Two neighbouring AA cells in a toy are joined in series at one end of their tray, 14.9 mm apart from axis to axis. At one cell the contact meets the positive button; at the other it carries a coil spring of 5.6 mm outside diameter and 0.5 mm wire, which presses with about 5 N and must not come off when cells are changed. The tray's floor lies 7.4 mm from the cells' axes and is 1 mm thick, with a slot of 3.2 x 1 mm opposite each cell; the tray's end wall rises flush with the slots' outer edge and backs the contact; a side wall stands 7.5 mm beyond one axis, and the third cell's own contact begins 9.9 mm beyond the other. Up to 1.1 A passes, and leaking or damp cells are to be expected. Each toy needs two, which makes 200,000 a year, and the line has only hand tools to fix them.

With a separate coil spring to press the cells, and the end wall to take the push, the plate itself need be neither springy nor stiff. That allows soft DC01 steel, 0.4 mm thick, nickel plated against corrosion. The steel stamps cheaply and folds sharply without cracking. Its nickel may crack at the tails' folds, where some rust can follow, but these carry no current.

The plate is 24.9 x 12.4 mm and spans both cells, with 2.5 mm to spare at the side wall and 4.9 mm to the third cell's contact. At each cell a collar, 4.6 mm across and 0.8 mm high, is drawn out of the sheet. One fits the spring's 4.6 mm bore and is spread inside its end coil, which holds the spring for good. The other meets the cell's button on its raised rim. Equal collars mean that the same stamping serves at either end of the tray.

Two tails, 3 mm wide, pass through the slots in the floor. They are folded flat behind it, which fixes the plate without screws or solder. Two tails also keep the long plate from swinging as a cell is pushed in.

CAD program (CadQuery, mm):

```python
"""Bridge contact."""

import math
import cadquery as cq

RIB = 1
BOX_X = -31.5
CELL_D = 14.5
CELL_Y = (158.6, 173.5, 188.4)
CONTACT_T = 0.4
CONTACT_TAIL = 3
TAIL_LENGTH = 4.5
SPRING_D = 5.6
SPRING_WIRE = 0.5
COLLAR, COLLAR_H = SPRING_D - 2 * SPRING_WIRE, 0.8  # drawn out of a contact plate


def polar(r, angle, at=(0, 0)):
    return at[0] + r * math.cos(math.radians(angle)), at[1] + r * math.sin(math.radians(angle))


CELL_FLOOR = BOX_X + CELL_D / 2 + 0.15


def contact_blank(cells):
    """At each cell a drawn collar meets the cell's button, or is spread inside the end coil of a spring."""
    pitch, floor = CELL_Y[1] - CELL_Y[0], CELL_FLOOR - BOX_X
    collars = [(0, y - CELL_Y[0]) for y in CELL_Y[:cells]]
    blank = (
        cq.Workplane("XY")
        .box(floor + 5, (cells - 1) * pitch + 10, CONTACT_T, centered=False)
        .translate((-5, -5, 0))
        .edges("|Z and <X").fillet(1.5)
        .edges("|Z and >X").fillet(0.5)
    )
    collar = cq.Workplane("XY").pushPoints(collars).circle(COLLAR / 2).extrude(-COLLAR_H)
    bore = (
        cq.Workplane("XY", origin=(0, 0, -COLLAR_H))
        .pushPoints(collars)
        .circle(COLLAR / 2 - CONTACT_T / 2)
        .extrude(COLLAR_H + CONTACT_T)
    )
    return blank.union(collar).cut(bore)


cells = 2

floor = CELL_FLOOR - BOX_X
x, r, half = floor + RIB, 0.1, CONTACT_TAIL / 2
z, tab = CONTACT_T + r, TAIL_LENGTH - RIB - math.pi / 2 * (r + CONTACT_T / 2)

plate = contact_blank(cells)
for y in (y - CELL_Y[0] for y in CELL_Y[:cells]):
    # the tail passes the floor of the box and bends up
    tail = (
        cq.Workplane("XZ", origin=(0, y + half, 0))
        .moveTo(floor, 0)
        .lineTo(x, 0)
        .threePointArc(polar(r + CONTACT_T, -45, (x, z)), (x + r + CONTACT_T, z))
        .lineTo(x + r + CONTACT_T, z + tab)
        .lineTo(x + r, z + tab)
        .lineTo(x + r, z)
        .threePointArc(polar(r, -45, (x, z)), (x, CONTACT_T))
        .lineTo(floor, CONTACT_T)
        .close()
        .extrude(CONTACT_TAIL)
        .edges("|X and >Z").fillet(0.8)
    )
    root = cq.selectors.BoxSelector(
        (floor - 0.1, y - half - 0.1, -0.1), (floor + 0.1, y + half + 0.1, CONTACT_T + 0.1)
    )
    plate = plate.union(tail).edges("|Z").edges(root).fillet(0.2)

result = plate
```
